This piece bolts a servo motor to the machine and carries its front bearing. Take the mounting face as z = 0, z rearward, y up.

Machine: 100 square flange, pilot 95 h7 and 3 high, M8 on a 115 circle on the diagonals; its bore may have no chamfer. Bearing 30 × 62 × 16 from z 6, with a circlip on the shaft just ahead of it, 38.6 across. Lip seal 45 × 7 from z -3. A retainer behind the bearing is pulled forward by three M4 screws from the front, on a 70 circle, one at the top, with 13 mm sealing washers. Frame: face at z 17.5, 83 register with a 1.5 mm O-ring in a recess at its mouth, 88.2 across and 1.15 deep, which this piece's rear face squeezes, M5 threads at x ±28.5, y ±44.5, and a cross section 92 × 100 with 65 mm ribs.

The bearing brings 919 N radially and up to 271 N axially. The joints must hold IP65. We build 6,000 a year.

Round the bearing the metal is too thick for pressure die casting without pores, so I choose gravity die casting in A356, then turn both sides and drill.

The flange is 10 thick, and a cross-shaped neck runs back to the frame. A spigot enters the frame's register and ends at z 21.85. The bearing ends at 22, so it stands 0.15 proud and the retainer clamps it, not the casting. The shoulder in front touches only the outer ring, from 56 diameter outward; inside that it is relieved by 0.6. A 41 mm room clears the circlip.

The M5 heads sink into counterbores 7 deep, below the mounting face. The M4 screws get 15 mm spot faces for their washers. An undercut 0.2 deep at the pilot's root lets the flange seat flat on a sharp-edged bore, and the edges a fitter touches are broken by 0.2 to 0.3.

CAD program (FreeCAD, mm):

```python
"""Front bracket."""

import math
import FreeCAD as App
import Part
from FreeCAD import Vector

CLEARANCE = {3: 3.4, 4: 4.5, 5: 5.5}
DRAFT = 1.5
LEAD_IN = 0.5
EDGE_BREAK, STEP_BREAK = 0.3, 0.2  # on the cut edges that a fitter's hand meets, and on the pilot's shallow step
REGISTER_PLAY = 0.01
FLANGE, FLANGE_T, FLANGE_CORNER_D, FLANGE_CORNER_R = 100, 10, 135, 2.5
MOUNT_CIRCLE, MOUNT_HOLE = 115, 9
PILOT_D, PILOT_H, PILOT_FACE_D, PILOT_STEP = 95, 3, 89, 0.5
UNDERCUT_DEEP, UNDERCUT_FLAT, UNDERCUT_W = 0.2, 0.3, 0.7  # after DIN 509 E: the flange seats on a bore that has no chamfer
FRAME_AT = 17.5
FRAME_W = 92
RIB_W = 65
RELIEF_R = 8
TIE_X = 28.5
TIE_Y = 44.5
TIE_BORE = 9
TIE_SEAT = 7
TIES = [(sx * TIE_X, sy * TIE_Y) for sx in (1, -1) for sy in (1, -1)]
FRONT_SPIGOT_D = 83  # the frame's register
SEAL_OD, SEAL_W = 45, 7
FRONT_BEARING, FRONT_BEARING_AT = (30, 62, 16), 6  # 6206: over 30,000 h at 3000 rpm under the full radial and axial load
RETAINER_AT = FRONT_BEARING_AT + FRONT_BEARING[2]
RETAINER_CIRCLE, RETAINER_BORE, RETAINER_SEAT = 70, 15, 2
RETAINER_ID = 56
RETAINER_NIP = 0.15  # the bearing stands proud of its boss by more than its width may fall short, 0.12
FRONT_SPIGOT_END = RETAINER_AT - RETAINER_NIP
CLIP_ROOM = 41


def polar(radius, angle):
    return radius * math.cos(math.radians(angle)), radius * math.sin(math.radians(angle))


MOUNTS = [polar(MOUNT_CIRCLE / 2, 45 + 90 * k) for k in range(4)]
RETAINER_SCREWS = [polar(RETAINER_CIRCLE / 2, 90 + 120 * k) for k in range(3)]


def turned(profile):
    """A solid of revolution about z from (radius, z) corners."""
    points = [Vector(r, 0, z) for r, z in profile]
    face = Part.Face(Part.makePolygon(points + points[:1]))
    return face.revolve(Vector(0, 0, 0), Vector(0, 0, 1), 360)


def cross_outline(corner):
    """The body's section: four ribs, with reliefs for the mounting bolts between them."""
    relief = RIB_W / 2 + RELIEF_R
    return [(FRAME_W / 2 - corner, RIB_W / 2 - corner, corner, 0, 90),
            (relief, relief, RELIEF_R, 270, 180),
            (RIB_W / 2 - corner, FLANGE / 2 - corner, corner, 0, 90)]


def spigot(d, root, tip, play=REGISTER_PLAY):
    """Corners of a spigot from its root to its chamfered tip."""
    r, way = (d - play) / 2, math.copysign(LEAD_IN, tip - root)
    return [(r, root), (r, tip - way), (r - LEAD_IN, tip)]


def flange_outline():
    near = FLANGE / 2 - FLANGE_CORNER_R
    far = math.sqrt((FLANGE_CORNER_D / 2 - FLANGE_CORNER_R) ** 2 - near ** 2)
    angle = math.degrees(math.atan2(far, near))
    return [(near, far, FLANGE_CORNER_R, 0, angle),
            (0, 0, FLANGE_CORNER_D / 2, angle, 90 - angle),
            (far, near, FLANGE_CORNER_R, 90 - angle, 90)]


def section(quarter, inset, z):
    """A closed wire from the arcs (x, y, radius, start, end) of its first quadrant; clockwise arcs are hollow."""
    half = quarter + [(-x, y, r, 180 - end, 180 - start) for x, y, r, start, end in reversed(quarter)]
    outline = half + [(-x, -y, r, start + 180, end + 180) for x, y, r, start, end in half]
    arcs = []
    for x, y, r, start, end in outline:
        radius = r - inset if end > start else r + inset
        ways = [polar(radius, angle) for angle in (start, (start + end) / 2, end)]
        arcs.append([Vector(x + dx, y + dy, z) for dx, dy in ways])
    edges = []
    for arc, following in zip(arcs, arcs[1:] + arcs[:1]):
        edges.append(Part.Arc(*arc).toShape())
        if (following[0] - arc[2]).Length > 1e-6:
            edges.append(Part.makeLine(arc[2], following[0]))
    return Part.Wire(edges)


def drafted(quarter, height):
    """A drafted block on z = 0 with a rounded top edge."""
    inset = height * math.tan(math.radians(DRAFT))
    block = Part.makeLoft([section(quarter, 0, 0), section(quarter, inset, height)], True, True)
    return block.makeFillet(1, [e for e in block.Edges if e.CenterOfMass.z > height - 0.01])


def front_flange():
    """Flange and neck as the die forms them."""
    flange = drafted(flange_outline(), FLANGE_T)
    return flange.fuse(drafted(cross_outline(2.5), FRAME_AT)).removeSplitter()


def front_bore():
    """Seal seat, room for the circlip, and the bearing's shoulder and seat, from the front."""
    seal, seat, floor = SEAL_OD / 2, FRONT_BEARING[1] / 2, SEAL_W - PILOT_H
    relief, face = FRONT_BEARING_AT - 0.6, FRONT_SPIGOT_END
    return [(seal + LEAD_IN, -PILOT_H), (seal, LEAD_IN - PILOT_H), (seal, floor), (CLIP_ROOM / 2, floor), (CLIP_ROOM / 2, relief), (RETAINER_ID / 2, relief),
            (RETAINER_ID / 2, FRONT_BEARING_AT), (seat, FRONT_BEARING_AT), (seat, face - LEAD_IN), (seat + LEAD_IN, face)]


def pilot():
    """Corners from the pilot's face to the undercut at its root."""
    rim, face, r = PILOT_STEP - PILOT_H, PILOT_FACE_D / 2, PILOT_D / 2
    return [(face - STEP_BREAK, -PILOT_H), (face, STEP_BREAK - PILOT_H), (face, rim), (r - EDGE_BREAK, rim), (r, rim + EDGE_BREAK),
            (r, -UNDERCUT_W), (r - UNDERCUT_DEEP, -UNDERCUT_FLAT), (r - UNDERCUT_DEEP, 0)]


def counterbored(x, y, z, d, bore, seat):
    """A through hole up from z, with its counterbore at the bottom."""
    hole = Part.makeCylinder(d / 2, FLANGE, Vector(x, y, z))
    return hole.fuse(Part.makeCylinder(bore / 2, seat, Vector(x, y, z)))


bracket = front_flange()
bracket = bracket.fuse(turned([(0, -PILOT_H), *pilot(), (0, 0)]))
bracket = bracket.fuse(turned([(0, FRAME_AT), *spigot(FRONT_SPIGOT_D, FRAME_AT, FRONT_SPIGOT_END), (0, FRONT_SPIGOT_END)]))
bracket = bracket.removeSplitter()
bracket = bracket.cut(turned([(0, -PILOT_H), *front_bore(), (0, FRONT_SPIGOT_END)]))
for x, y in MOUNTS:
    bracket = bracket.cut(Part.makeCylinder(MOUNT_HOLE / 2, FLANGE, Vector(x, y, -PILOT_H)))
for x, y in TIES:
    bracket = bracket.cut(counterbored(x, y, 0, CLEARANCE[5], TIE_BORE, TIE_SEAT))
for x, y in RETAINER_SCREWS:
    bracket = bracket.cut(counterbored(x, y, -PILOT_H, CLEARANCE[4], RETAINER_BORE, PILOT_H + RETAINER_SEAT))

# the mounting face's outline and the mouths of the screw holes; the pilot's and the seal's circles are longer
broken = [e for e in bracket.Edges
          if e.Length < FLANGE and min(abs(e.CenterOfMass.z - z) for z in (-PILOT_H, 0)) < 1e-4]
bracket = bracket.makeChamfer(EDGE_BREAK, broken)

result = bracket
Part.show(result)
```
